We need a side piece that carries both axles of a 96 g toy car and hangs on its floor plate. One shape must serve left and right; 40,000 a year.

Measure from the ground line, midway between the axles. The floor has two tabs per side, 10 mm long and 3 mm thick, centred at ±20.5 mm, with their tops 19.5 mm up. They reach 5.5 mm out from the floor's edge. The axles are 2 mm steel wire at ±49 mm, 15 mm up, and turn at about 550 rpm. Between the floor's edge and the spacer on the axle there is 3.6 mm.

When a child leans on the car, the rear axle pushes up with 23 N here. Stay at least 3 mm off the ground. Pupils fit it by hand, without glue, and use is dry.

With 3.6 mm between floor and spacer, a 3 mm board fits and leaves 0.6 mm of side play. I use MDF, laser-cut. A flat plate serves left and right alike, and I make it symmetrical front to rear, so that it has no wrong way round.

The wire turns dry in 2.3 mm holes. The car's own weight gives 0.24 / (2 x 3) = 0.04 MPa there, and the leaning child 23 / 6 = 3.8 MPa, standing still. About 3.3 mm of board remains above the hole, where the axle pushes.

The tab openings are 9.9 mm long, 0.1 mm tight, so the rail stays on without glue.

Between the axles the rail is 11.5 mm high. The hardest place is the rear tab opening, with 23 x 28.5 = 656 N mm. The 3.5 mm above and 5 mm below the opening carry that at about 11 MPa in plain bending. Round lobes end the rail beyond the axle holes, 4.2 mm off the ground.

The model, in build123d:

```python
"""Rail."""

from math import acos, atan2, cos, hypot, sin
from build123d import *

T = 3  # MDF, measured for each batch
TAB_TIGHT = 0.1  # a slot is so much shorter than its tab; a trial cut sets the kerf offset to hold this
WHEELBASE = 98
WHEEL_D = 30
AXLE_Y = WHEELBASE / 2
AXLE_Z = WHEEL_D / 2
AXLE_HOLE = 2.3  # dry bearing in the rail
FLOOR_TOP = 19.5
SIDE_TAB_L = 10
SIDE_TAB_Y = 20.5
RAIL_TOP, RAIL_BOTTOM = 23, 11.5
RAIL_SHOULDER_Y = 42  # the top edge falls away from here
RAIL_ARCH_Y = 38  # the lower edge drops to the lobe from here
RAIL_BLEND_R = 4
LOBE_Y, LOBE_Z, LOBE_R = 54.5, 10.5, 6.3


def corners(sketch, *points):
    """The sketch's vertices that lie at these points."""
    return [v for v in sketch.vertices() if any(hypot(v.X - x, v.Y - y) < 0.01 for x, y in points)]


def both_sides(*points):
    return [(side * x, y) for x, y in points for side in (1, -1)]


def lobe_tangent(y, z, way):
    """Where a straight edge from (y, z) touches the rail's lobe: above it for way = -1, below it for way = 1."""
    angle = atan2(z - LOBE_Z, y - LOBE_Y) + way * acos(LOBE_R / hypot(y - LOBE_Y, z - LOBE_Z))
    return LOBE_Y + LOBE_R * cos(angle), LOBE_Z + LOBE_R * sin(angle)


shoulder, arch = (RAIL_SHOULDER_Y, RAIL_TOP), (RAIL_ARCH_Y, RAIL_BOTTOM)
upper, lower = lobe_tangent(*shoulder, -1), lobe_tangent(*arch, 1)
with BuildPart() as rail:
    with BuildSketch() as outline:
        with BuildLine():
            Polyline((0, RAIL_TOP), shoulder, upper)
            ThreePointArc(upper, (LOBE_Y + LOBE_R, LOBE_Z), lower)
            Polyline(lower, arch, (0, RAIL_BOTTOM))
            mirror(about=Plane.YZ)
        make_face()
        fillet(corners(outline, *both_sides(shoulder, arch)), RAIL_BLEND_R)
        with Locations(*both_sides((SIDE_TAB_Y, FLOOR_TOP - T / 2))):
            Rectangle(SIDE_TAB_L - TAB_TIGHT, T, mode=Mode.SUBTRACT)
        with Locations(*both_sides((AXLE_Y, AXLE_Z))):
            Circle(AXLE_HOLE / 2, mode=Mode.SUBTRACT)
    extrude(amount=T, dir=(0, 0, 1))

result = rail.part
```
